Between a humanoid's chest and its turning head, a fixed cover hides the neck drive and holds a light bar. From the neck axis on the torso's top plate (y rearward, z up), it screws to M3 threads at x ±56, y 0, z 0 and ends on the chest's top face, a plane through y −15, z 29 that rises 6 degrees to the rear and has a 144 by 100 mm hole for the neck, inside a rim about 200 mm wide that is open in front of y −81 and closes at y 71. Inside it, a 50 mm drive stands to z 56 and a bracket above turns ±60 degrees within a 37 mm radius under a second drive whose underside is at z 107; the head's opening, 94 by 132 mm, turns with them from z 102 up and nods ±25 degrees about an axis at z 132, the light bar is 134.8 by 6.8 mm at z 29 in front, and 20 covers are made a year.

The shape runs from a wide oval foot to a narrow neck and has tall inner posts. Sintered PA12 gives that in one piece without tooling, which suits 20 a year. It is filled, painted and 2.5 mm thick.

The top is nearly round, about 85 mm across, because the head's opening turns round it. That leaves some 4 mm to the opening's narrow sides at every angle, and about 3 mm inside for the bracket. It ends at z 104, 3 mm under the upper drive. The neck stays narrow for some way below, so the opening also clears it by over 3 mm when the head nods.

The foot follows the sloping chest with a 0.4 mm seam. It doesn't carry the cover. Two 10 mm posts pass through the chest's hole to the top plate, some 30 mm further down, so the chest can shift slightly without strain. The foot overlaps the chest all round its hole, so the head and then this cover must come off before the chest does. The screw heads lie 3 mm above the plate and are reached through 6.5 mm wells from above.

A slot 135.8 by 7.8 mm takes the light bar, with 0.5 mm of play on each side. Sintering holds only some ±0.4 mm over that length, and paint takes about 0.1 mm at each end. With a play of 0.1 mm the slot could end up 0.4 mm too short; with 0.5 mm at least 0.4 mm is left over the bar's length, and the slot needs no filing or masking. The bar is centred in it and held by gap-filling glue.

CAD program (CadQuery, mm):

```python
"""Neck cover. The origin lies between the robot's hips; the brief's datum is at x 0, y 25, z 420 here."""

import math
from itertools import accumulate
import cadquery as cq

SPINE_Y = 25  # shoulders, neck and torso frame lie this far behind the hips
WALL = 2.5  # printed shells
SEAM = 0.4  # between two shells
BOSS_D = 10
FAR = 400  # reaches through any piece
CLEARANCE = 3.4
COUNTERBORE = 6.5


def sin(angle):
    return math.sin(math.radians(angle))


def cos(angle):
    return math.cos(math.radians(angle))


def row(z, across, front, back, fullness):
    """One section of a skin. across: half width. fullness: 2 an ellipse, 4 nearly square."""
    return (z, -across, across, front, back, fullness)


def evened(rows, count):
    """Rows at even steps, on curves that pass through the given ones and never overshoot them."""
    steps = [math.hypot(b[0] - a[0], max(abs(v - u) for u, v in zip(a[1:5], b[1:5]))) for a, b in zip(rows, rows[1:])]
    rates = [[(v - u) / h for u, v in zip(a, b)] for a, b, h in zip(rows, rows[1:], steps)]
    slopes = [rates[0], *([2 * p * q / (p + q) if p * q > 0 else 0 for p, q in zip(a, b)] for a, b in zip(rates, rates[1:])), rates[-1]]
    starts, out = [0, *accumulate(steps)], []
    for i in range(count):
        s = i * starts[-1] / (count - 1)
        k = max(j for j in range(len(steps)) if starts[j] <= s)
        t, h = (s - starts[k]) / steps[k], steps[k]
        out.append([(1 + 2 * t) * (1 - t) ** 2 * a + t * (1 - t) ** 2 * h * p + t * t * (3 - 2 * t) * b + t * t * (t - 1) * h * q for a, b, p, q in zip(rows[k], rows[k + 1], slopes[k], slopes[k + 1])])
    return out


def section(z, x0, x1, front, back, fullness, count=32):
    points = []
    for k in range(count):
        u, v = sin((k + 0.5) * 360 / count), cos((k + 0.5) * 360 / count)
        r = (abs(u) ** fullness + abs(v) ** fullness) ** (-1 / fullness)
        u, v = u * r, v * r
        points.append(cq.Vector((x0 + x1 + u * (x1 - x0)) / 2, (front + back + v * (back - front)) / 2, z))
    return points


def skin(rows, inset=0.0, count=18):
    """The closed, smooth solid through rows along z; with inset, the one that lies that far inside it."""
    rings = [section(*r) for r in evened(rows, count)]
    if inset:

        def normal(i, k):
            along = rings[i][(k + 1) % len(rings[i])] - rings[i][k - 1]
            up = rings[min(i + 1, count - 1)][k] - rings[max(i - 1, 0)][k]
            return along.cross(up).normalized()

        rings = [[p + normal(i, k) * inset for k, p in enumerate(points)] for i, points in enumerate(rings)]
        for end, z in ((0, rows[0][0] + inset), (-1, rows[-1][0] - inset)):
            rings[end] = [cq.Vector(p.x, p.y, z) for p in rings[end]]
    wires = [
        cq.Wire.assembleEdges([cq.Edge.makeSpline(points, periodic=True, parameters=[float(n) for n in range(len(points) + 1)])])
        for points in rings
    ]
    return cq.Workplane(obj=cq.Solid.makeLoft(wires))


PLATE = 8
TOP_Z = 412  # underside of the top plate
GRIP = 3
NECK_COVER_SCREWS = [(56, SPINE_Y), (-56, SPINE_Y)]
NECK_ROWS = (row(434, 126, -85, 122, 2.3), row(446, 105, -72, 109, 2.3), row(456, 86, -58, 97, 2.2), row(472, 63, -39, 81, 2.1), row(494, 49, -26, 72, 2), row(512, 43, -19, 68, 2), row(530, 42, -17, 67, 2))
NECKLINE, NECKLINE_TILT = (0, 10, 449), 6
COLLAR_BACK, COLLAR_Z = -36, 449


def at_screws(d, z0, z1):
    """Cylinders on the screws' axes, from z0 to z1 above the top plate."""
    return cq.Workplane("XY", origin=(0, 0, TOP_Z + PLATE + z0)).pushPoints(NECK_COVER_SCREWS).circle(d / 2).extrude(z1 - z0)


block = cq.Workplane("XY").box(2 * FAR, 2 * FAR, FAR, centered=(True, True, False))
below = block.translate((0, 0, SEAM - FAR)).rotate((0, 0, 0), (1, 0, 0), NECKLINE_TILT).translate(NECKLINE)
above = block.translate((0, 0, 524))

# the shell's room, all but its bosses
room = skin(NECK_ROWS, WALL, 12).cut(at_screws(BOSS_D, 0, 90))

# 0.5 mm clear of the light bar all round, for sintering and paint
collar_r = 3.5 + 0.4
collar = (
    cq.Workplane("XZ", origin=(0, COLLAR_BACK, COLLAR_Z))
    .slot2D(2 * 64 + 2 * collar_r, 2 * collar_r)
    .extrude(FAR + COLLAR_BACK)
)

cover = (
    skin(NECK_ROWS, 0.0, 12)
    .cut(below)
    .cut(above)
    .cut(room)
    .union(at_screws(BOSS_D, 0, 36))
    .cut(collar)
    .cut(at_screws(CLEARANCE, 0, 90))
    .cut(at_screws(COUNTERBORE, GRIP, 90))
)

result = cover
```
